At each end of its stroke, a gripper's 30 mm piston must land softly, 1 mm before metal meets metal, and the metals must stay apart with up to 495 N behind it and as often as 30 times a minute. The part for this sits in a recess in the piston's end face, 25 mm across and 2 mm deep, with a 0.3 mm chamfer at its mouth and an undercut 26.3 mm across and 1.1 mm high at its floor; it has to stay there without tools or glue, and lands on a flat aluminium face that at one end has a central opening 19.6 mm across. Air must reach the middle of the piston even when it is seated; 1,200 are needed a year, for use with grease and dry air.

A ring suits the landing face: 24.8 mm outside, and 19.6 mm inside so that it bears fully beside the central opening. It is 3 mm thick in a 2 mm recess, which gives the 1 mm of standoff at first touch.

A 26 mm bead at its foot snaps past the 25 mm mouth into the undercut. For that the material must give by 0.5 mm all round and spring back, and urethane does. The bead's lower edge is chamfered to lead it in.

Three vents across the landing face, 3 mm wide and 0.5 mm deep, let air into the middle, so the piston starts back with pressure inside the ring as well as outside it. They leave 158 mm² in contact: 495 / 158 = 3.1 MPa. Urethane of 90 Shore A, with a modulus of about 25 MPa, then squeezes by 3.1 / 25 × 3 = 0.4 mm. That leaves about 0.6 mm between the metals and keeps the 0.5 mm vents open; a much softer grade could close both.

The ring is moulded in a simple two-plate tool that parts on the bead. The gate is there too, away from the landing face.

The part in build123d (millimetres):

```python
"""Bumper."""

from build123d import *

LEAD = 0.3  # lead-in chamfer of the bead's lower edge
BUMPER_D = 25
BUMPER_BORE = 19.6
BUMPER_T = 3
BUMPER_PLAY = 0.2
BEAD_D = 26
BEAD_T = 0.9
VENTS, VENT_W, VENT_DEPTH = 3, 3, 0.5  # air passes a seated bumper
ON_BASE = (Align.CENTER, Align.CENTER, Align.MIN)
UNDER_FACE = (Align.CENTER, Align.CENTER, Align.MAX)

with BuildPart() as bumper:
    Cylinder(BEAD_D / 2, BEAD_T, align=ON_BASE)
    chamfer(bumper.edges().sort_by(Axis.Z)[0], LEAD)
    Cylinder((BUMPER_D - BUMPER_PLAY) / 2, BUMPER_T, align=ON_BASE)
    Hole(BUMPER_BORE / 2)
    with Locations((0, 0, BUMPER_T)), PolarLocations((BUMPER_D + BUMPER_BORE) / 4, VENTS, 180 / VENTS):
        Box(BUMPER_D - BUMPER_BORE, VENT_W, VENT_DEPTH, align=UNDER_FACE, mode=Mode.SUBTRACT)

result = bumper.part
```
